Behind the beam of a measuring machine runs an energy chain, 64 mm wide and 25 mm high, that follows a carriage over 1,500 mm and needs a straight tray to lie in. With x along the beam from a point 10 mm inside its left end, seen from the front, and y rearward and z up from its centre (mm), the chain rests at z = −100, centred on y = 212; the beam's rear face leans 15° forward from upright through y = 145, z = −77, and has M5 threads there at x = 100, 500, 900, 1,300 and 1,700. Cable clamps, each with two M4 screws at y = 183 and 241, stand at x = 949 and 1,740, a 4 mm hose leaves downward through a 14 mm bushing at x = 45, y = 170, and chain and cables weigh a few kilograms. Sixty trays a year are needed.

The tray has one section over its whole length, so it is a 6063 extrusion, sawn to 1,796 mm and drilled. It comes straight, and its 15° flange is right without folding.

The flange lies flat on the beam's leaning face and takes the five M5 screws. Their holes are 6.1 mm, because the row is 1,600 mm long: with ±0.5 mm on the row in the tray and the same in the beam, the two can differ by 1 mm. The usual 5.5 mm holes would take up only 0.5 mm of that; these take up 1.1 mm, and an M5 button head, 9.5 mm across, still covers them. From its foot a level floor runs to the rear under the chain. A lip 30 mm high closes the far edge, 7 mm from the chain's side, so that the chain cannot wander off. The lip and the flange also stiffen the floor, and 3 mm walls are enough for a few kilograms.

The floor is too thin for M4 threads that must hold cables against the chain's pull. It therefore has 5.4 mm holes for pressed-in nuts under the clamps. A 14 mm hole takes the hose's bushing.

The model, in CadQuery:

```python
"""Chain tray."""

import math
import cadquery as cq

X_RANGE = (-1171, 329)
WALL = 3
SLIM_AT = (45, 125)
BEAM_R = 120
REAR = 15
TRAY_X, TRAY_Z, TRAY_S, TRAY_SCREWS_X = (4, 1800), -100, 112, range(100, 1800, 400)
RAM_X = 1345
BRIDGE_SCREW = 29
CLINCH_D = 5.4
NARROW_HOLE = 14
TRAY_HOSE_Y = 170
CHAIN_W = 64
X_CHAIN_Y = 212
X_CHAIN_FIXED = RAM_X + sum(X_RANGE) / 2
CHAIN_TIE = 25
TRAY_BRIDGES_X = (1740, X_CHAIN_FIXED + CHAIN_TIE)
TRAY_HOLE = 6.1  # for M5; takes up the scatter of a row of screws 1.6 m long


def across(angle, s, n):
    """A place on one of the beam's faces, in the beam's cross-section."""
    a = math.radians(angle)
    r = BEAM_R + n
    return s * math.sin(a) + r * math.cos(a), r * math.sin(a) - s * math.cos(a)


def corner(n, z):
    """Where the tray's rear wall meets its floor."""
    low = across(REAR, TRAY_S, n)
    return low[0] + (low[1] - z) * math.tan(math.radians(REAR)), z


def tray_section():
    floor = TRAY_Z - WALL
    edge = X_CHAIN_Y + CHAIN_W / 2 + 10
    return [
        across(REAR, TRAY_S - 14, 0),
        corner(0, floor),
        (edge, floor),
        (edge, floor + 30),
        (edge - WALL, floor + 30),
        (edge - WALL, TRAY_Z),
        corner(WALL, TRAY_Z),
        across(REAR, TRAY_S - 14, WALL),
    ]


tray = (
    cq.Workplane("YZ")
    .workplane(offset=TRAY_X[0])
    .polyline(tray_section())
    .close()
    .extrude(TRAY_X[1] - TRAY_X[0])
)
# the bends, inside and outside
tray = tray.edges("|X").edges(">>Z[1]").fillet(5 - WALL)
tray = tray.faces("<Z").edges("|X").fillet(5)

rear = cq.Plane(
    origin=(0, *across(REAR, TRAY_S, 0)),
    xDir=(1, 0, 0),
    normal=(0, math.cos(math.radians(REAR)), math.sin(math.radians(REAR))),
)
screws = (
    cq.Workplane(rear)
    .pushPoints([(x, 0) for x in TRAY_SCREWS_X])
    .circle(TRAY_HOLE / 2)
    .extrude(WALL)
)
ties = (
    cq.Workplane("XY", origin=(0, 0, TRAY_Z))
    .pushPoints([(x, X_CHAIN_Y + i * BRIDGE_SCREW) for x in TRAY_BRIDGES_X for i in (-1, 1)])
    .circle(CLINCH_D / 2)
    .extrude(-WALL)
)
# for the hose's bushing
hose = (
    cq.Workplane("XY", origin=(SLIM_AT[0], TRAY_HOSE_Y, TRAY_Z))
    .circle(NARROW_HOLE / 2)
    .extrude(-WALL)
)

result = tray.cut(screws).cut(ties).cut(hose)
```
